This arm carries one motor of a 140 g folding quadcopter, 76.5 mm from an upright hinge axis; heights count from the motor's mounting face. It turns in a frame socket of 8.2 mm bore, from 1.7 mm below that face to 0.2 mm above it, and on a 6.6 mm pin that rises to 8.2 mm below it; a retaining disc lies on top with two 1.4 mm screws 5.1 mm apart, three 0.7 mm motor leads pass up through the hinge's centre, the motor (17.4 mm base, three M1.6 threads on a 9 mm circle, an 18 mm bell that turns from 1 mm above the face, a 1.5 mm shaft that ends 0.4 mm below it, and leads that leave 6.7 mm from its axis toward the hinge and 2.95 mm toward the tail) is screwed on from below, a cover with 1.4 mm screws 33 and 59 mm out closes the underside, and a guard of 20.9 mm bore hooks on 9.4 mm down, at the tip and 115 degrees to either side. Thrust reaches 0.65 N, the arm must break before the socket does at 18 N on the motor, and 200,000 are needed a year.

The leads, the motor's and the cover's screws and the pin come from below, so the arm is an ABS channel open downward, with 0.9 mm walls. Everything then draws one way, and a two-plate mould makes it without slides.

The root has an 8 mm journal above and a 6.8 mm bore below. Their bearing lengths lie 8.5 mm apart, so full thrust loads each with 0.65 x 76.5 / 8.5 = 6 N. A 4.2 x 2 mm slot through the journal passes the leads, between the two screw holes. The thrust face round the journal is widest on the motor's side, where lift presses it on the frame.

The neck is the fuse: 9.4 mm wide and 6.5 mm high, it reaches ABS's yield of about 40 MPa near 11 N at the motor, below the socket's 18 N. Further out the beam deepens to 13 mm. The motor sits on a 1.2 mm floor in a 20.6 mm seat, and three lugs, 0.55 mm proud, take the guard's hooks.

The model, in CadQuery:

```python
"""Rear right arm."""

import math
import cadquery as cq

SLOPE, RIB_SLOPE = (math.tan(math.radians(a)) for a in (1, 0.6))  # draft of walls; of ribs, bosses and bores
THIN = 0.9
PILOT = {1.4: 1.1, 1.7: 1.35, 2.2: 1.75}  # thread-forming screws
CLEAR = {1.4: 1.6, 1.6: 1.8, 1.7: 1.9, 2.2: 2.5}
BOSS = {1.4: 3.1, 1.7: 3.6, 2.2: 4.6}
REAR = dict(length=76.5)
REAR["rows"] = [(0, 4.7, 4.7, -1.9, -10.2, 0.8, 0.8), (5, 4.7, 4.7, -1.9, -10.2, 0.8, 0.8), (12, 4.7, 4.7, -1.9, -8.4, 0.8, 0.8),
                (17, 4.6, 5, -1, -8.4, 0.8, 0.8), (23, 4.5, 5.6, 1.4, -8.4, 0.8, 0.8), (30, 4.5, 5.4, 1.5, -11.6, 0.8, 0.8),
                (37, 4.5, 5.4, 1.5, -11.6, 0.8, 0.8), (38.5, 4.5, 5.4, 1.4, -11.6, 2.2, 0.8), (62, 4.7, 5.2, 0.6, -10.5, 2.2, 0.8),
                (64.5, 5.2, 5.4, 0.8, -10.5, 0.8, 0.8), (71, 6.8, 6.8, 0.8, -10.5, 1.6, 1.6)]
REAR["screws"] = (33, 59)  # cover screws along the arm
REAR["cover"] = 5.4  # the cover begins clear of the shell, and comes off by its two screws
SEAT_R, SEAT_H, SEAT_FLOOR = 10.3, 10.5, 1.2
TOE = [(3, -8.6, 0.5), (13, -5.2, 2), (13, 5.2, 2), (3, 8.6, 0.5)]  # bulge at the arm's tip, from the rotor axis
TOE_TOP = -2.6
BARREL_R = 4.8
JOURNAL_D = 8
SOCKET_H = 1.9
SOCKET_RIM = 1.2
PIVOT_BORE = 6.8
ROOT_GAP, END_FLOAT = 0.2, 0.08  # between the arm's root and the frame, and between the frame and the disc
JOURNAL_H = ROOT_GAP + SOCKET_H + END_FLOAT
DISC_SCREW = 2.55
WIRE_SLOT = 2.0
BELL_D = 18
MOTOR_PCD = 9
LEAD_AT = (6.7, 2.95)
GUARD_PLAY = 0.15
CATCH_AT, CATCH_W, CATCH, CATCH_SLOPE, CATCH_Z = 115, 3, 0.55, 35, -9.4  # lugs that the guard's side hooks snap over, and the hooks' height
TOE_X, TOE_CATCH_W, TOE_CATCH_SLOPE = TOE[1][0], 4, 15  # lug for the third hook, which holds the guard's outer end up


def shifted(corners, dx=0, dy=0):
    return [(x + dx, y + dy, r) for x, y, r in corners]


def rect(x0, x1, y0, y1, r=0):
    (x0, x1), (y0, y1) = sorted((x0, x1)), sorted((y0, y1))
    return [(x0, y0, r), (x1, y0, r), (x1, y1, r), (x0, y1, r)]


def around(x, y, w, h, r=0):
    return rect(x - w / 2, x + w / 2, y - h / 2, y + h / 2, r)


def bends(corners):
    """Each corner of a closed outline with the ways into and out of it, and the angle through which it turns."""
    points = [cq.Vector(x, y, 0) for x, y, _ in corners]
    for before, p, after, corner in zip(points[-1:] + points[:-1], points, points[1:] + points[:1], corners):
        u, v = (p - before).normalized(), (after - p).normalized()
        yield p, u, v, math.atan2(u.cross(v).z, u.dot(v)), corner[2]


def inside(corners, by):
    """The anticlockwise outline (x, y, corner radius) moved inward."""
    out = []
    for p, u, v, turn, r in bends(corners):
        q = p + cq.Vector(0, 0, 1).cross(u + v).normalized() * (by / math.cos(turn / 2))
        out.append((q.x, q.y, r and max(r - by * math.copysign(1, turn), 0.15)))
    return out


def ring(corners, z=0):
    """The outline as a wire of lines and arcs at height z."""
    arcs, up = [], cq.Vector(0, 0, z)
    for p, u, v, turn, r in bends(corners):
        reach = r * abs(math.tan(turn / 2))
        crest = p + (v - u).normalized() * (r / math.cos(turn / 2) - r) if r else p
        arcs.append((p - u * reach + up, crest + up, p + v * reach + up, r))
    edges = []
    for (start, crest, end, r), following in zip(arcs, arcs[1:] + arcs[:1]):
        if r:
            edges.append(cq.Edge.makeThreePointArc(start, crest, end))
        edges.append(cq.Edge.makeLine(end, following[0]))
    return cq.Wire.assembleEdges(edges)


def stack(corners, *levels):
    """A body through the outline at levels (z, inset)."""
    return cq.Solid.makeLoft([ring(inside(corners, by), z) for z, by in sorted(levels)], True)


def drafted(corners, z0, z1, by=0, slope=SLOPE):
    """The outline at z0, narrowing toward z1."""
    return stack(corners, (z0, by), (z1, by + abs(z1 - z0) * slope))


def end_view(points, width):
    """A profile (x, z) drawn along y, centred on the arm."""
    return cq.Workplane("XZ", origin=(0, width / 2, 0)).polyline(points).close().extrude(width)


def peg(x, y, z0, z1, d, slope=SLOPE):
    """A round boss or pin of diameter d at z0, narrowing toward z1."""
    height = abs(z1 - z0)
    return cq.Solid.makeCone(d / 2, d / 2 - height * slope, height, cq.Vector(x, y, z0), cq.Vector(0, 0, z1 - z0))


def bore(x, y, z0, z1, d):
    return cq.Solid.makeCylinder(d / 2, z1 - z0, cq.Vector(x, y, z0), cq.Vector(0, 0, 1))


def turned(profile):
    """A profile (r, z) revolved about z."""
    return cq.Workplane("XZ").polyline(profile).close().revolve(360, (0, 0, 0), (0, 1, 0))


def pilot(x, y, z0, z1, size):
    """The hole for a thread-forming screw that enters at z0, with its lead-in; it grips, so it has no draft."""
    r, way = PILOT[size] / 2, math.copysign(1, z1 - z0)
    profile = [(0, z0 - way * 0.01), (r + 0.2, z0 - way * 0.01), (r, z0 + way * 0.25), (r, z1), (0, z1)]
    return turned(profile).translate((x, y, 0))


ARM_LOW = -16  # the arms' bodies reach below their lower edge, which is cut last


def chamfered_beam(arm, by):
    """A rear arm's beam, through its sections."""
    def side(width, z):
        return width - (z + 7) * SLOPE

    low, sections = ARM_LOW, []
    for s, ahead, behind, top, _, c0, c1 in arm["rows"]:
        corners = [(-side(ahead, low), low), (side(behind, low), low), (side(behind, top - c1), top - c1), (side(behind, top) - c1, top),
                   (c0 - side(ahead, top), top), (-side(ahead, top - c0), top - c0)]
        outline = inside([(*c, 0) for c in corners], by)
        sections.append(cq.Wire.makePolygon([cq.Vector(s, y, z) for y, z, _ in outline], close=True))
    return cq.Workplane(obj=cq.Solid.makeLoft(sections, True))


def arm_body(arm, by=0.0):
    """The beam, the barrel at its root, the motor seat and the toe; by is the depth under the skin."""
    low, length = ARM_LOW, arm["length"]
    root = arm["rows"][0][3]
    ceiling = root - 2.1 * by
    barrel = peg(0, 0, low + by, ceiling, 2 * (BARREL_R - by - (low + by + 7) * SLOPE))
    floor = -SEAT_FLOOR * by / THIN
    seat = peg(length, 0, low + by, floor, 2 * (SEAT_R - by - (low + by + SEAT_H) * SLOPE))
    toe = stack(shifted(TOE, length), (low + by, by + (low + by + SEAT_H) * SLOPE), (TOE_TOP - 0.7 - 0.4 * by, by + 0.13), (TOE_TOP - by, 0.8 + 0.6 * by))
    beam = chamfered_beam(arm, by).cut(bore(length, 0, floor, 5, BELL_D + 1 + 2 * by))
    if by:
        beam = beam.cut(cq.Workplane("XY").box(BARREL_R + 0.5, 12, 5 - ceiling, centered=(False, True, False)).translate((-1, 0, ceiling)))
    return cq.Workplane("XY").add(beam).add(barrel).add(seat).add(toe)


def underside(arm, lift=0.0):
    """The arm's lower edge from root to tip."""
    rows = [(s, bottom + lift) for s, _, _, _, bottom, *_ in arm["rows"]]
    turns = [b for a, b, c in zip(rows, rows[1:], rows[2:]) if abs((b[1] - a[1]) * (c[0] - b[0]) - (c[1] - b[1]) * (b[0] - a[0])) > 1e-6]
    return [(-60, rows[0][1]), *turns, (160, rows[-1][1])]


def under_arm(arm, lift=0.0):
    return end_view([(-60, -90), (160, -90), *reversed(underside(arm, lift))], 120)


def height_at(line, s):
    return next(z0 + (z1 - z0) * (s - s0) / (s1 - s0) for (s0, z0), (s1, z1) in zip(line, line[1:]) if s0 <= s < s1)


def bottom_at(arm, s):
    return height_at(underside(arm), s)


COVER_T, CUP_H = 1.0, 2.4
MOTOR_HOLES = [(MOTOR_PCD / 2 * math.cos(math.radians(a)), MOTOR_PCD / 2 * math.sin(math.radians(a))) for a in (0, 120, 240)]


def seat_holes(arm, z0, z1):
    """For the motor's screws, the end of its shaft and its leads."""
    length = arm["length"]
    holes = [peg(length + x, y, z0, z1, CLEAR[1.6] + 0.08) for x, y in MOTOR_HOLES]
    shaft = peg(length, 0, z0, z1, 2.6)
    leads = drafted(around(length - LEAD_AT[0], LEAD_AT[1], 2.4, 3, 0.8), z0, z1, -0.04)
    return cq.Workplane("XY").add(holes).add(shaft).add(leads)


def seat_lugs():
    """The three lugs on which the guard hangs, about the rotor axis."""
    def lug(face, width, slope):
        low, fall = -SEAT_H - 1, math.tan(math.radians(slope))
        tip = CATCH_Z - 0.01 - (CATCH - GUARD_PLAY) * fall
        return end_view([(face - 0.6, low), (face + CATCH, low), (face + CATCH, tip), (face - 0.6, tip + (CATCH + 0.6) * fall)], width)

    toe, side = lug(TOE_X, TOE_CATCH_W, TOE_CATCH_SLOPE), lug(SEAT_R, CATCH_W, CATCH_SLOPE)
    lugs = cq.Workplane("XY").add(toe)
    for a in (CATCH_AT, -CATCH_AT):
        lugs = lugs.add(side.rotate((0, 0, 0), (0, 0, 1), a))
    return lugs


def arm_beam(arm):
    """A right arm: a channel that is open below, with both bearings of its hinge at the root."""
    length, (root, heel) = arm["length"], arm["rows"][0][3:5]
    beam = (
        arm_body(arm)
        .combine()
        .union(seat_lugs().translate((length, 0, 0)))
        .cut(arm_body(arm, THIN))
        .union(peg(0, 0, root - 0.85, heel - 1, 2 * BARREL_R - 0.6, RIB_SLOPE))  # closes the barrel round the pivot pin
    )

    # ledges behind the cover's end
    s = arm["cover"] + 0.6
    for side in (1, -1):
        ledge = drafted(rect(s, s + 1.1, side * 2.6, side * 4.3), root - 0.6, heel, slope=RIB_SLOPE)
        beam = beam.union(cq.Workplane(obj=ledge).cut(under_arm(arm, COVER_T)))
    beam = beam.cut(under_arm(arm))

    r, ceiling = PIVOT_BORE / 2, root - 2.1 * THIN
    beam = beam.cut(turned([(0, heel - 1), (r + 0.25, heel - 1), (r + 0.25, heel), (r, heel + 0.25), (r - (ceiling - heel) * RIB_SLOPE, ceiling), (0, ceiling)]))
    beam = beam.cut(drafted(rect(0, BARREL_R + 1, -1.25, 1.25), heel - 0.5, ceiling, slope=RIB_SLOPE))  # the leads are laid in through this gap

    # thrust face, widest where the lift presses it
    r, top, collar = JOURNAL_D / 2, root + JOURNAL_H, root + ROOT_GAP - 0.02
    reach = r + SOCKET_RIM + 0.2
    pad = (
        cq.Workplane("XY", origin=((2 + reach) / 2, 0, root - 0.5))
        .rect(reach - 2, 6)
        .extrude(collar - root + 0.5)
        .edges("|Z")
        .fillet(1.5)
    )
    beam = beam.union(cq.Workplane("XY").add(bore(0, 0, root - 0.5, collar, JOURNAL_D + 1.1)).add(pad))
    beam = beam.union(turned([(0, root), (r, root), (r, top - 0.25), (r - 0.25, top), (0, top)]))

    beam = beam.cut(drafted(rect(-1.4, 2.8, -WIRE_SLOT / 2, WIRE_SLOT / 2, 0.9), top + 1, root - 3, -0.04, RIB_SLOPE))
    for t in (DISC_SCREW, -DISC_SCREW):
        beam = beam.cut(pilot(0, t, top, root - 3, 1.4))

    for s in arm["screws"]:
        foot = bottom_at(arm, s) + CUP_H
        crown = height_at([(row[0], row[3]) for row in arm["rows"]], s)
        beam = beam.union(peg(s, 0, crown - 0.5, foot, BOSS[1.4] + 0.25)).cut(pilot(s, 0, foot, foot + 5.5, 1.4))

    return beam.cut(seat_holes(arm, 1, -2))


result = arm_beam(REAR)
```
